This is the pressure head of a robot's balancing cylinder, at up to 235 bar. Measured from its centre, it closes a drum 280 mm in diameter and carries a barrel of 80 mm outside and 60 mm bore. A 40 mm rod passes through it, with a 44 × 12 mm bush, a 40 × 48 × 5.8 seal and a 50 × 5 mm wiper. Two accumulators with M16×1.5 stubs, 12 mm long, stand on the drum side 87 mm either side of the centre, at 90° and 270°. They must share the barrel's oil with an M16×1.5 filling valve and an M12×1.5 gauge, both reached from outside. Three M16 rods at 0°, 120° and 240° on a 300 mm circle hold it against the pressure. Make 400 a year.

One thick plate can be cylinder head, seal housing and oil manifold at once, which saves pipes and joints at 235 bar. S355 lets the barrel be welded on.

The stack along the rod sets the 40 mm thickness: a 3 mm recess for the drum, 4 mm for the barrel, 12 mm for the bush, then the seal groove and the 5 mm wiper seat.

Two 14.5 mm galleries are drilled inward from opposite edges. Each meets an accumulator thread and a 5 mm hole into the barrel, so no cross pipe is needed. The filling valve closes one gallery and a plug the other, on spot-faced seats. The gauge thread drops into one of them from the front. On the rolled skin of the plate the gauge's sealing ring could leak at 235 bar, so this thread has a spot face 22 mm in diameter and 0.5 mm deep; the 10.5 mm of thread below it takes the gauge's 10 mm stub.

Oil pushes the plate off with 1,571 mm² × 23.5 N/mm² = 37 kN, or 12.3 kN a rod. The outline is a rounded hexagon, plasma cut before milling, with the rods in three of its corners.

CAD program (build123d, mm):

```python
"""Balancer front plate."""

import math
from collections import namedtuple
from functools import cache
from build123d import *

DRUM_D = 280
END_PLATE_R, TIE_CIRCLE = 172, 300
BARREL_D = 80
ROD_D = 40
STOCK = 4  # on the machined faces of castings
DRAFT = math.tan(math.radians(2))
LEAD_IN = 0.5
EDGE, CAST_EDGE = 0.4, 1  # the break of edges that a hand meets: on plate, and where a milled face runs out into a cast skin
PORT_PITCH = 1.5  # oil ports M16 x 1.5, DIN 3852
CLEAR = {3: 3.4, 4: 4.5, 5: 5.5, 6: 6.6, 8: 9, 10: 11, 12: 13.5, 16: 17.5, 20: 22, 24: 25}
X, Y, Z, O = Vector(1, 0, 0), Vector(0, 1, 0), Vector(0, 0, 1), Vector(0, 0, 0)


def across(axis, at=0):
    """The plane square to an axis. Its sketch coordinates are (y, z), (x, z) or (x, y)."""
    return {"x": Plane.YZ.offset(at), "y": Plane.XZ.offset(-at), "z": Plane.XY.offset(at)}[axis]


def facing(at, out, x=None):
    """A place whose z points along out."""
    return Plane(origin=Vector(at), z_dir=out, x_dir=x or (Y if abs(out.X) > 0.9 else X - out * out.X)).location


def polar(r, angle):
    return r * math.cos(math.radians(angle)), r * math.sin(math.radians(angle))


def outline(points, plane=Plane.XZ):
    """A polygon; a third number rounds that corner."""
    with BuildSketch(plane) as sketch:
        Polygon(*[p[:2] for p in points], align=None)
        for u, v, r in (p for p in points if len(p) == 3):
            fillet(sketch.vertices().sort_by_distance((u, v, 0))[0], r)
    return sketch.sketch


def band(circles, plane=Plane.XY, grow=0):
    """The outline of a band laid anticlockwise round circles (u, v, radius); a negative radius presses it in."""
    circles = [(Vector(u, v), r + grow) for u, v, r in circles]
    leaves = [math.atan2((b - a).Y, (b - a).X) - math.acos((r - s) / (b - a).length) for (a, r), (b, s) in zip(circles, circles[1:] + circles[:1])]
    arcs = []
    for (centre, r), come, go in zip(circles, leaves[-1:] + leaves, leaves):
        sweep = (go - come) % math.tau - (math.tau if r < 0 else 0)
        arcs.append([centre + Vector(math.cos(come + sweep * f), math.sin(come + sweep * f)) * r for f in (0, 0.5, 1)])
    edges = [e for arc, after in zip(arcs, arcs[1:] + arcs[:1]) for e in (Edge.make_three_point_arc(*arc), Edge.make_line(arc[2], after[0]))]
    return plane * Face(Wire(edges))


def arc_slot(r, start, end, width):
    with BuildSketch() as sketch:
        SlotArc(Edge.make_circle(r, start_angle=start, end_angle=end), width)
    return sketch.sketch


def boss(circles, axis, root, tip, draft=DRAFT):
    """A drafted boss or pocket, largest at its root."""
    shrink = abs(tip - root) * draft
    if len(circles) == 1:
        (u, v, r), = circles
        a, b = (across(axis, at).from_local_coords((u, v)) for at in (root, tip))
        return Solid.make_cone(r, r - shrink, abs(tip - root), Plane(a, z_dir=b - a)) if draft else rod(a, (b - a).normalized(), 2 * r, abs(tip - root))
    face = band(circles, across(axis, root))
    if not draft:
        return Solid.extrude(face, across(axis, tip).origin - across(axis, root).origin)
    return Solid.make_loft([face.outer_wire(), band(circles, across(axis, tip), -shrink).outer_wire()], True)


def rod(at, way, d, length):
    return Solid.make_cylinder(d / 2, length, Plane(Vector(at), z_dir=way))


def spun(points, at=O, out=Z):
    """A solid of revolution from (radius, height) points."""
    return facing(at, out) * Solid.revolve(outline(points).face(), 360, Axis.Z)


Seat = namedtuple("Seat", "at out d high inner fit", defaults=(0, False))  # round face or bore, from its floor outward; inner: what is open before
Slot = namedtuple("Slot", "at to out d high")  # round-ended, from its floor outward
Track = namedtuple("Track", "at out d high r start end")  # a slot along an arc about at
Rim = namedtuple("Rim", "at out d high", defaults=(CAST_EDGE,))  # a chamfer round a face
Groove = namedtuple("Groove", "at out d high inner")  # behind a bore
Hole = namedtuple("Hole", "at out d deep tap thread fit point pitch sink", defaults=(0, 0, False, 140, 0, 0))  # from its mouth inward; pitch: if not coarse; sink: the break of its mouth


def drilled(points, out, size, deep):
    return [Hole(Vector(p), out, CLEAR[size], deep) for p in points]


def spot_faces(holes, d, high):
    return [Seat(h.at, h.out, d, high) for h in holes]


def bore(mouth, out, d, deep, inner=None):
    """A close bore with a lead-in; if nothing else is said it was cored."""
    return Seat(Vector(mouth) - out * deep, out, d, deep, d - 2 * STOCK if inner is None else inner, True)


def cutters(cuts):
    """What a list of machined features takes away."""
    solids = []
    for c in cuts:
        r = c.d / 2
        if isinstance(c, Hole):
            wall = [(c.tap / 2, 0), (c.tap / 2, -c.thread), (r, -c.thread)] if c.tap else [(r + c.sink, 0), (r, -c.sink)] if c.sink else [(r, 0)]
            solids.append(spun([(0, 0), *wall, (r, -c.deep), (0, -c.deep - r / math.tan(math.radians(c.point / 2)))], c.at, c.out))
        elif isinstance(c, Slot):
            run = Vector(c.to) - Vector(c.at)
            solids.append(facing(c.at, c.out, run.normalized()) * boss([(0, 0, r), (run.length, 0, r)], "z", 0, c.high, 0))
        elif isinstance(c, Track):
            solids.append(facing(c.at, c.out) * Solid.extrude(arc_slot(c.r, c.start, c.end, c.d).face(), Z * c.high))
        elif isinstance(c, Rim):
            solids.append(spun([(r - c.high - 1, 1), (r + 1, 1), (r + 1, -c.high - 1)], c.at, c.out))
        elif isinstance(c, Seat) and c.fit:
            solids.append(spun([(0, 0), (r, 0), (r, c.high - LEAD_IN), (r + LEAD_IN, c.high), (0, c.high)], c.at, c.out))
        else:
            solids.append(rod(c.at, c.out, c.d, c.high))
    return solids


def oil_hole(at, out, deep, **more):
    return Hole(Vector(at), out, 16 - PORT_PITCH, deep, 16, 15, pitch=PORT_PITCH, **more)


def rims(blank, *outs):
    """For each direction, the cut edges round the largest flat face that looks that way and round its windows, where it doesn't run into a bend."""
    found = []
    for out in outs:
        face = max((f for f in blank.faces().filter_by(GeomType.PLANE) if f.normal_at().dot(out) > 0.999), key=lambda f: f.area)
        edges = [*face.outer_wire().edges(), *(e for window in face.inner_wires() for e in window.edges().filter_by(GeomType.LINE))]
        found.append((out, [e for e in edges if not all(blank.solid().is_inside(e @ 0.5 - out + (e % 0.5).cross(out) * aside) for aside in (-0.1, 0.1))]))
    return found


def dressed(blank, *outs):
    """The blank with the cut edges of those faces broken."""
    with BuildPart() as piece:
        add(blank)
        chamfer([e for _, rim in rims(piece.part, *outs) for e in rim], EDGE)
    return piece.part


def machined(casting, cuts):
    solid, room = casting
    with BuildPart() as piece:
        add(solid)
        if room:
            add(room, mode=Mode.SUBTRACT)
        add(cutters(cuts), mode=Mode.SUBTRACT)
    return piece.part


def plate(circles, t, holes=(), cuts=()):
    """A flat piece on z = 0; holes are (x, y, diameter)."""
    with BuildPart() as piece:
        with BuildSketch():
            add(band(circles)) if len(circles) > 1 else Circle(circles[0][2])
            for x, y, d in holes:
                with Locations((x, y)):
                    Circle(d / 2, mode=Mode.SUBTRACT)
        extrude(amount=t)
        if cuts:
            add(cutters(cuts), mode=Mode.SUBTRACT)
    return piece.part


END_SHAPE = [(*polar(END_PLATE_R - 24, 60 * k), 22) for k in range(6)]
FRONT_T = 40
RECESS = 3
TIE_POINTS = [polar(TIE_CIRCLE / 2, 120 * k) for k in range(3)]
ACCUMULATOR_THREADS = [oil_hole((0, y, RECESS), -Z, 20) for y in (-87, 87)]
GALLERY = [oil_hole(side * 147 + Z * 21, side, 117, point=118) for side in (Y, -Y)]
GALLERY_FACES = spot_faces(GALLERY, 28, 4)
DIAL_THREAD = Hole(Vector(0, -112, FRONT_T - 0.5), Z, 10.5, 15.5, 12, 10.5, pitch=PORT_PITCH)
DIAL_FACE = spot_faces([DIAL_THREAD], 22, 1)  # 0.5 into the plate: the gauge's sealing ring can't sit on rolled skin
ROD_GLAND, WIPER_SEAT = Groove(Z * 31.3, -Z, 48, 6.3, ROD_D), bore(Z * FRONT_T, Z, 50, 5, ROD_D)  # ISO 5597 and ISO 6195
FRONT_PLATE_CUTS = [Seat(Z * RECESS, -Z, DRUM_D + 0.6, RECESS + 0.5), bore(Z * RECESS, -Z, BARREL_D + 0.1, 4, 0),
                    bore(Z * (RECESS + 4), -Z, 44, 12, 0), bore(Z * (RECESS + 16), -Z, ROD_D + 0.2, 21.5, 0), ROD_GLAND, WIPER_SEAT,
                    *(Hole(Vector(0, y, RECESS + 4), -Z, 5, 14) for y in (-27.5, 27.5)), *ACCUMULATOR_THREADS]
TIE_HOLES = drilled([(*p, 0) for p in TIE_POINTS], -Z, 16, FRONT_T + 1)


@cache
def make_balancer_front_plate():
    return machined((dressed(plate(END_SHAPE, FRONT_T), Z, -Z), None), FRONT_PLATE_CUTS + TIE_HOLES + GALLERY_FACES + GALLERY + DIAL_FACE + [DIAL_THREAD])


result = make_balancer_front_plate()
```
